Two flat joints close the electronics housing of a servo drive, one at each end, and each needs the same gasket: 6,000 a year.

The opening inside the joint is 49 mm square with its corners cut off by 6 mm. The smallest outer edge around it is 55.6 mm square. Steel sleeves of 4.5 mm diameter stand in the joint at the corners of a 49 mm square, centred on the opening. They hold the metal faces 1.2 mm apart, whatever the screws do.

The joint has to keep out dust and splashing water (IP54). Traces of gear grease may reach it, and the case can warm up to about 85 °C. It is opened only for repair.

With the gap fixed at 1.2 mm, a 1.5 mm sheet is squeezed by 20%, enough to seal at low screw force. Nitrile rubber stands the grease and 85 °C. A flat ring is die cut from sheet without a mould.

Along the sides the ring follows the 49 mm opening and is 3.1 mm wide. Its outside is then 55.2 mm, 0.2 mm inside the smallest edge.

The corners are tighter, because the sleeves stand there. The ring passes inside them: its inner corners are cut off by 7.8 mm, more than the opening's 6. This leaves just under 0.2 mm to each sleeve. The price is that the ring overhangs the opening by 1.3 mm at each corner, so only 1.8 mm of its width seals there. Rounded corners keep the ring from tearing.

The model, in CadQuery:

```python
"""Housing gasket. It lies between the four locating sleeves."""

import math
import cadquery as cq

GASKET_T = 1.5
GASKET_W = 3.1
TUNNEL_W = 49
TUNNEL_R = 3
GASKET_BEVEL = 7.8


def octagon(width, height, bevel, radius):
    return (
        cq.Workplane("XY")
        .rect(width, height)
        .extrude(GASKET_T)
        .edges("|Z")
        .chamfer(bevel)
        .edges("|Z")
        .fillet(radius)
    )


def inset_bevel(bevel, by):
    """The corner bevel of an octagon whose sides are all moved inward."""
    return bevel - by * (2 - math.sqrt(2))


gasket = octagon(
    TUNNEL_W + 2 * GASKET_W,
    TUNNEL_W + 2 * GASKET_W,
    inset_bevel(GASKET_BEVEL, -GASKET_W),
    TUNNEL_R + GASKET_W,
).cut(octagon(TUNNEL_W, TUNNEL_W, GASKET_BEVEL, TUNNEL_R))

result = gasket
```
